- Separates the bath space of a slide stainer from the fan and wiring behind it. Solvent-laden air must still pass below it to the fan.
- Datum: x from the cabinet's middle, y back from the front, z up from the bench.
- End plates: inner faces at x = ±580, with M4 threads at y = 311, z = 215, 335 and 440.
- Top cover: underside at z = 475.5, to be met without a gap. Its end flanges hang down to z = 457.
- A carriage runs the whole width in front, its back at y = 295. A bracket on it passes under the wall, with its top at z = 190.
- The fan's front is at y = 392.
- No load beyond wiping. 200 a year.

This is a wide, lightly loaded screen whose main risk is bulging into the carriage. Folded 1.5 mm DC01 suits it: laser cut, bent and powder coated, with no tooling.

The front face stands at y = 298, 3 mm behind the carriage. Flanges 14 mm deep along the top and bottom stiffen the 1,160 mm span. The top flange meets the cover at 475.5. The bottom one lies at z = 192, 2 mm above the moving bracket, and leaves the air path open.

The end flanges are 20 mm deep and have three 4.5 mm holes each, 13 mm behind the front face. They run only from z = 197 to 455. That clears the cover's flanges by 2 mm and leaves the corners open for bending.

The model, in FreeCAD:

```python
"""Back wall."""

import math

import FreeCAD as App
import Part
from FreeCAD import Vector

WIDTH = 1180
END_T = 10
INNER = WIDTH / 2 - END_T
SHEET = 1.5
FLANGE = 20
RUN = INNER - 2 * SHEET
TOP_Z = 477
WALL_Y = 298
WALL_Z = 192
CLEAR = {3: 3.4, 4: 4.5, 5: 5.5}
X, Z = Vector(1, 0, 0), Vector(0, 0, 1)

# Screw places on both ends, as (y, z)
WALL_FIX = ((311, 215), (311, 335), (311, 440))


def folded(points, t, run):
    """Sheet of thickness t inside a square U through four points, with inside radii of t, extruded along run."""
    a, b, c, d = points
    u = (a - b).normalize()
    v = (c - b).normalize()
    # Bend centres
    m = b + (u + v) * (2 * t)
    n = c + (u - v) * (2 * t)
    sides = []
    for r in (2 * t, t):
        depth = 2 * t - r
        k = r * math.sqrt(0.5)
        sides.append([
            Part.LineSegment(a + v * depth, m - v * r).toShape(),
            Part.Arc(m - v * r, m - (u + v) * k, m - u * r).toShape(),
            Part.LineSegment(m - u * r, n - u * r).toShape(),
            Part.Arc(n - u * r, n + (v - u) * k, n + v * r).toShape(),
            Part.LineSegment(n + v * r, d - v * depth).toShape(),
        ])
    outer, inner = sides
    start = Part.LineSegment(a + v * t, a).toShape()
    end = Part.LineSegment(d, d - v * t).toShape()
    wire = Part.Wire(outer + [end] + inner[::-1] + [start])
    return Part.Face(wire).extrude(run)


def upright_web(y, z0, z1, t=SHEET, flange=FLANGE):
    """An upright web, front face at y, whose end flanges turn back."""
    points = [
        Vector(-INNER, y + flange, z0),
        Vector(-INNER, y, z0),
        Vector(INNER, y, z0),
        Vector(INNER, y + flange, z0),
    ]
    return folded(points, t, Z * (z1 - z0))


top = TOP_Z - SHEET
wall = folded(
    [
        Vector(-RUN, WALL_Y + 14, top),
        Vector(-RUN, WALL_Y, top),
        Vector(-RUN, WALL_Y, WALL_Z),
        Vector(-RUN, WALL_Y + 14, WALL_Z),
    ],
    SHEET,
    X * (2 * RUN),
)
wall = wall.fuse(upright_web(WALL_Y, WALL_Z + 5, TOP_Z - FLANGE - 2)).removeSplitter()

# Each drill runs through both end flanges
drills = [Part.makeCylinder(CLEAR[4] / 2, WIDTH, Vector(-WIDTH / 2, y, z), X) for y, z in WALL_FIX]

result = wall.cut(drills)
Part.show(result)
```
